Each landing leg of a camera drone is a pair of thin plates whose inner faces stand 50 mm apart, and a spacer must hold them there at six points; two more of the same spacer carry a light sensor plate 50 mm above a deck. M3 screws enter both ends from outside and reach up to 7 mm in, and a hard landing puts 107 N on a leg. The drone flies outdoors in dry weather, every gram counts, and 4,200 spacers are needed a year.

Fourteen identical spacers per aircraft call for the simplest part that a bar lathe can make: a plain 6 mm aluminium round, faced to 50 mm.

The length sets the gap between the plates, so both ends are square faces. Each is tapped M3 for 10 mm in a hole drilled 12 mm deep. The deepest screw reaches 7 mm, so it clamps the plate before it runs out of thread. The middle 26 mm stays solid.

A 6 mm diameter leaves 1.5 mm of wall round the thread and a ring for the plate to sit on. The spacer weighs about 3.4 g. A 0.3 mm chamfer at each end removes the burr that would tilt it.

CAD program (CadQuery, mm):

```python
"""Long spacer."""

import cadquery as cq

M3 = 3
M3_CORE = 2.5
LEAD_IN = 0.3
POST_D, POST_TAP, POST_DRILL = 6, 10, 12
LEG_GAP = 50


def tapped(body, end, thread, drilled):
    """Cuts a blind M3 hole into the end face."""
    return (
        body.faces(end).workplane().hole(M3, thread)
        .faces(end).workplane().hole(M3_CORE, drilled)
    )


length = LEG_GAP

spacer = (
    cq.Workplane("XY")
    .circle(POST_D / 2)
    .extrude(length)
    .edges("%CIRCLE")
    .chamfer(LEAD_IN)
)
for end in (">Z", "<Z"):
    spacer = tapped(spacer, end, POST_TAP, min(POST_DRILL, length / 2))

result = spacer
```
